This part connects a robot's upper arm tube to the side of its shoulder housing. Datum: the housing's face, z = 0, with z along the tube.

- Housing: 150 mm across, with a centring recess of 122 mm diameter, 3 mm deep, and twelve M6 threads on a 133 mm circle.
- Tube: aluminium, 110 mm outside, starting at z = 13. Its end is bored to 104.5 mm for a depth of 31 mm, and has two opposite 3 mm pin holes, 5 mm from the end, each midway between two of the housing's threads.
- The tube is glued on.
- Leads pass through the middle.
- The arm's earth runs from the housing through this part to the tube.
- Screws must be reached from the tube's side with a hexagon key.
- Bending: up to 720 N m in an emergency stop.
- The arm's weight counts, and 3,000 are needed a year.

Everything here is round about one axis, so the part is turned, from thick 6061-T6 tube rather than bar because the middle is open. It is then drilled.

A 2.5 mm high pilot, 121.94 mm across, centres it in the recess. The 8 mm flange takes twelve 6.6 mm holes. The collar behind it is 112 mm across, so that a 10 mm screw head clears its 3 mm root radius.

The spigot is 104.4 mm across and 30 mm long, which leaves 0.05 mm a side for glue. In bending the glue sees about 720,000 / (π × 52.2² × 30) = 2.8 MPa of shear. The spigot's 3.5 mm wall sees 720,000 / 27,100 = 27 MPa. Two 3 mm cross holes match the tube's; their pins fix its angle, back up the glue and carry the earth across it. The part is left bare, neither painted nor anodised, so that its face on the housing conducts too.

The model, in build123d:

```python
"""Shoulder flange."""

import math
from dataclasses import dataclass
from build123d import *

CLEARANCE = {2.5: 2.9, 3: 3.4, 4: 4.5, 5: 5.5, 6: 6.6, 8: 8.5, 16: 18}
BORE_RING = {32: (1.2, 33, 2), 37: (1.2, 38, 2), 47: (1.5, 48.2, 2.3)}  # snap rings without lugs, type SB: thick, groove across, wide
SHIM_T = 0.3
BEARING_PRESS = 0.01
SLIP = 0.06
TUBE_BOND = 0.1
LEAD = 0.5  # lead-in chamfer
PILOT = 2.5
PILOT_DEPTH = 3
GEAR_PILOT = 2
SLIDE_RING = 0.8
FLAT_RING = 1
BEARING_W = 7
SEAL_W = 5
FRONT_SEAL_W = 4
WEB = 4
GROOVE_LAND = 2
NOSE_GAP = 0.6
STAR_T = 1.5
CLUTCH_T = 1
DISC_CONE = 0.3
WAVE_ROOM = 0.6  # from the wave spring's fitted height to solid: twice what the sizes that close on it stray together
PIN_L = 16
PIN_HEAD_H = 2.5
PIN_SOCKET = 6
BRAKE_STROKE = 3
SPRING_FITTED = 7.9
READ_GAP = 0.5
HEAD_H = 3.8
PLATE_T = 3
PLATE_LIFT = 11.5
SPACER = 12
BOARD_T = 1.6
TIE_LIFT = 3.25
GROMMET_STEP = 0.5


@dataclass(frozen=True)
class Size:
    """A joint module. Its z runs from the output face to the lid; the side branch points along +x."""

    name: str
    r: float  # barrel and branch
    a: float  # output face to the branch's axis
    b: float  # joint axis to the side face
    rim: float  # branch's axis to the middle of the sloping rim
    slope: float
    top: float  # branch's axis to the lid's crown
    crotch: float  # blend between barrel and branch
    flange: float  # thickness of the output flange's rim
    gap: float  # room for the seam screws' heads
    lid_r: float
    lid_angles: tuple
    seam_m: float
    seam_l: float
    seam_r: float
    seam_angles: tuple
    wall: float
    pilot_r: float
    window_r: float
    hub: float  # output flange's thickness under the rigid ring
    pitch_r: float
    spline_r: float
    spline_t: float
    race_r: float
    gear_r: float
    race_t: float
    brim: float
    gear_m: float
    ring_r: float
    ring_l: float
    out_r: float
    out_l: float
    bearing: str
    journal: float
    bearing_d: float
    front_seal_d: float
    wave: tuple  # wave spring: turns, strip, waves, free height, newtons
    land: float
    shaft_bore: float
    knurl: float  # its length under the rotor hub
    tube_d: float
    tube_bore: float
    stator_d: float
    stator_l: float
    turns: float
    rotor_d: float
    rotor_bore: float
    z_star: float
    disc: tuple  # disc spring: outside, inside, thick, newtons
    discs: int
    star: tuple  # spokes; widths of the ring, a spoke's root and its knee; fillet
    pin_r: float
    magnet_r: float
    post_m: float
    pillar: float
    wire: float
    tube_wire: float  # the 48 V leads in its cable tube
    power: str  # their plugs
    amps: int  # the motor's peak
    fuse: int  # amperes, where the 48 V go on in thinner wire
    torque: tuple  # rated, peak
    speed: float

    z_mouth = property(lambda j: j.flange + j.gap)
    z_race = property(lambda j: j.hub + j.spline_t)
    z_seat = property(lambda j: j.z_race + j.race_t + j.brim)
    z_front = property(lambda j: j.hub + GEAR_PILOT - BEARING_W)
    z_nose = property(lambda j: j.z_cup + NOSE_GAP)
    z_cup = property(lambda j: j.z_front - j.wave_gap - FRONT_SEAL_W)  # floor of the front seal's seat
    z_under = property(lambda j: min(j.z_cup - 2, -PILOT_DEPTH))
    z_rear = property(lambda j: j.z_seat + WEB - BEARING_W)
    z_retainer = property(lambda j: j.z_rear - BORE_RING[j.bearing_d][0])
    z_seal = property(lambda j: j.z_retainer - GROOVE_LAND - SEAL_W)
    z_stator = property(lambda j: j.z_star - 2.5 - j.stator_l)
    z_stack = property(lambda j: j.z_stator + j.turns)
    z_sleeve = property(lambda j: j.z_stator + j.stator_l - j.turns)
    z_nest = property(lambda j: j.z_star - CLUTCH_T - DISC_CONE - j.discs * j.disc[2])
    z_shim = property(lambda j: j.z_nest - SHIM_T)
    z_keyway = property(lambda j: j.z_star - CLUTCH_T - DISC_CONE)
    z_clip = property(lambda j: j.z_star + STAR_T + CLUTCH_T)
    z_pin = property(lambda j: j.z_star - BRAKE_STROKE - (PIN_HEAD_H - STAR_T) / 2)
    z_guide = property(lambda j: j.z_pin - 0.5)  # the solenoid closes before the pin's head lands
    z_spring = property(lambda j: j.z_pin - PIN_L + PIN_SOCKET + 0.05 - SPRING_FITTED)
    z_plate = property(lambda j: j.z_star + PLATE_LIFT)
    z_shaft = property(lambda j: j.z_plate - HEAD_H - READ_GAP)
    z_magnet = property(lambda j: j.z_plate + PLATE_T + HEAD_H + READ_GAP)
    z_board = property(lambda j: j.z_plate + PLATE_T + SPACER)
    z_tie = property(lambda j: j.z_board + BOARD_T + TIE_LIFT)
    z_pillar = property(lambda j: j.z_board + BOARD_T + j.pillar)
    z_head = property(lambda j: j.gear_m - 2)  # floor of the output screws' counterbores
    bearing_seat = property(lambda j: j.bearing_d - BEARING_PRESS)
    seal_d = property(lambda j: j.bearing_d + 3)
    seal_land = property(lambda j: j.journal + 5)
    wave_gap = property(lambda j: j.wave[0] * j.wave[1] + WAVE_ROOM)
    wave_w = property(lambda j: (j.bearing_d - j.front_seal_d - 1) / 2)
    ring_seat_r = property(lambda j: j.r - FLAT_RING - SLIDE_RING)
    bush_d = property(lambda j: j.tube_d + 1)
    grommet_r = property(lambda j: j.tube_bore / 2 + GROMMET_STEP)
    encoder_bore = property(lambda j: j.tube_d - 2)
    hub_bore = property(lambda j: j.journal - 1)
    star_bore = property(lambda j: j.journal + 5)
    way_r = property(lambda j: j.r - j.wall - 4.5)  # posts and rising leads
    notch_r = property(lambda j: j.way_r - 3.5)  # the floor of the leads' way
    plate_r = property(lambda j: j.way_r + 3.2)
    board_r = property(lambda j: j.lid_r + 4.5)


TWELVE, FOUR = tuple(range(15, 360, 30)), (45, 135, 225, 315)
LARGE = Size("Large", r=75, a=89.3, b=86.7, rim=61, slope=14, top=91, crotch=1.5, flange=4.5, gap=6.5, lid_r=62, lid_angles=FOUR,
             seam_m=6, seam_l=18, seam_r=66.5, seam_angles=TWELVE, wall=3, pilot_r=61, window_r=17, hub=11,
             pitch_r=40.5, spline_r=55, spline_t=14, race_r=57.5, gear_r=71, race_t=23, brim=3.5, gear_m=5, ring_r=66, ring_l=35, out_r=50, out_l=30,
             bearing="6807", journal=35, bearing_d=47, front_seal_d=42, wave=(3, 0.5, 4, 4.1, 250), land=38, shaft_bore=29, knurl=8, tube_d=19, tube_bore=13,
             stator_d=100, stator_l=56, turns=8, rotor_d=60, rotor_bore=48, z_star=119, disc=(61.5, 40.5, 0.55, 54), discs=5, star=(3, 6, 16, 8.5, 28),
             pin_r=64, magnet_r=24.5, post_m=4, pillar=20, wire=2.8, tube_wire=2.8, power="Power", amps=27, fuse=20, torque=(281, 330), speed=120)
UPPER_D = 110
UPPER_WALL = 3
SPIGOT = 30
SPIGOT_WALL = 3.5
ROOT_T = 8
ROOT_COLLAR = 13
TUBE_SKIM, CROSS_PIN, CROSS_PIN_L, CROSS_PIN_Z, CROSS_PIN_ANGLES = 0.25, 3, 6, 5, (0, 180)  # each tube end is bored, faced, bonded and pinned


def polar(r, angle, across=0):
    c, s = math.cos(math.radians(angle)), math.sin(math.radians(angle))
    return r * c - across * s, r * s + across * c


def circle_of(r, angles, z=0):
    return [(*polar(r, a), z) for a in angles]


def turn(angle):
    return Rot(0, 0, angle)


def radial(r, angle, z):
    """A place on a barrel, with z pointing outward."""
    return turn(angle) * Pos(r, 0, z) * Rot(0, 90, 0)


def outline(*corners, plane=Plane.XY):
    """A closed sketch. A corner's third number is its chamfer, or its radius if negative."""
    points, rounds = [], []
    for before, here, after in zip(corners[-1:] + corners[:-1], corners, corners[1:] + corners[:1]):
        at, size = Vector(here[:2]), here[2] if len(here) > 2 else 0
        points += [at + (Vector(p[:2]) - at).normalized() * size for p in (before, after)] if size > 0 else [at]
        rounds += [(at, -size)] * (size < 0)
    if sum(p.cross(q).Z for p, q in zip(points, points[1:] + points[:1])) < 0:
        points.reverse()
    with BuildSketch(plane) as sketch:
        Polygon(*points, align=None)
        for at, radius in rounds:
            fillet(sketch.vertices().sort_by_distance(at)[0], radius)
    return sketch.sketch


def section(*corners):
    """Half the section of a round piece, as (radius, z)."""
    return outline(*corners, plane=Plane.XZ)


def spigot_r(d, wall):
    return d / 2 - wall + TUBE_SKIM - TUBE_BOND / 2


def cross_pins(d, *heights):
    """Places on a tube's skin. The pins keep the axes at its two ends parallel, back up the bond, and carry the earth across it."""
    return [radial(d / 2, angle, z) for z in heights for angle in CROSS_PIN_ANGLES]


j, spigot = LARGE, spigot_r(UPPER_D, UPPER_WALL)
bore, pilot, collar = spigot - SPIGOT_WALL, j.pilot_r - SLIP / 2, UPPER_D / 2 + 1
with BuildPart() as flange:
    revolve(section((bore, -PILOT, 1), (pilot, -PILOT, LEAD), (pilot, 0), (j.r, 0, 0.4), (j.r, ROOT_T, -2), (collar, ROOT_T, -3), (collar, ROOT_COLLAR, 0.8),
                    (spigot, ROOT_COLLAR), (spigot, ROOT_COLLAR + SPIGOT, 1), (bore, ROOT_COLLAR + SPIGOT, 1)), Axis.Z)
    with Locations(*circle_of(j.seam_r, j.seam_angles)):
        Hole(CLEARANCE[j.seam_m] / 2)
    with Locations(*cross_pins(UPPER_D, ROOT_COLLAR + CROSS_PIN_Z)):
        Cylinder(CROSS_PIN / 2, 4 * CROSS_PIN_L, mode=Mode.SUBTRACT)

result = flange.part
```
